Needed: a fixed point inside a mower's chassis for the rear eye of the actuator that raises the cutting deck. There are two per machine, 600 a year.

- It stands on a steel plate, held by one M12 bolt from behind that reaches 16 mm past the plate's face. The foot must be held from inside during tightening.
- At its other end, 86 mm from the plate, sits a steel bush with a collar of 20 mm diameter. An M8 screw clamps the bush and reaches 14 mm into the post.
- The actuator's eye swings on that bush, with its middle 100 mm from the plate.
- The actuator pulls 1500 N and can hold 3000 N at rest, across the post.
- Wet grass, mud and road salt.

With 3000 N held 100 mm out, the joint to the plate sees 300 N m, and that settles the foot. It is a 12 mm length of the original hexagon bar, 36 mm across flats. Its 18 mm from centre to edge keeps the M12 bolt's share near 17 kN, and it takes a spanner.

Above the foot the post is 26 mm in diameter. The stress there is 265 N m / 1650 mm³, about 160 MPa, which C45 bears easily. From 56 to 74 mm it tapers to 20 mm, to match the bush's collar. That end sees about 100 MPa.

The tip is tapped M8 and the foot M12, both deeper than their screws reach, so the screws clamp and never bottom. The whole post is turned from bar and zinc-plated.

The model, in CadQuery:

```python
"""Anchor post."""

import cadquery as cq

FRAME = 4
HEAVY = 10
SIDE_Y = 322
INNER_Y = SIDE_Y - FRAME
DOUBLER_Y = INNER_Y - HEAVY
CRANK_Y = 222
POST_FOOT = 12
POST_D = 26
POST_THREAD = 20
ROD_BUSH_COLLAR_D = 20


def turned(profile):
    """A piece turned about z from its (radius, z) profile."""
    return cq.Workplane("XZ").polyline(profile).close().revolve(360, (0, 0, 0), (0, 1, 0))


ANCHOR_POST_L = DOUBLER_Y - CRANK_Y
FLATS = 36  # its foot's hexagon, for a spanner
POST_DRILLED = POST_THREAD + 7

length = ANCHOR_POST_L
post = turned([
    (0, POST_FOOT),
    (POST_D / 2, POST_FOOT),
    (POST_D / 2, length - 30),
    (ROD_BUSH_COLLAR_D / 2, length - 12),
    (ROD_BUSH_COLLAR_D / 2, length),
    (0, length),
])
foot_hole = turned([(0, 0), (6, 0), (6, POST_DRILLED), (0, POST_DRILLED + 3)])
# M8
tip_hole = turned([(0, length), (4, length), (4, length - POST_DRILLED), (0, length - POST_DRILLED - 2)])

result = (
    cq.Workplane("XY")
    .polygon(6, FLATS, circumscribed=True)
    .extrude(POST_FOOT)
    .rotate((0, 0, 0), (0, 0, 1), 30)
    .union(post)
    .cut(foot_hole)
    .cut(tip_hole)
)
```
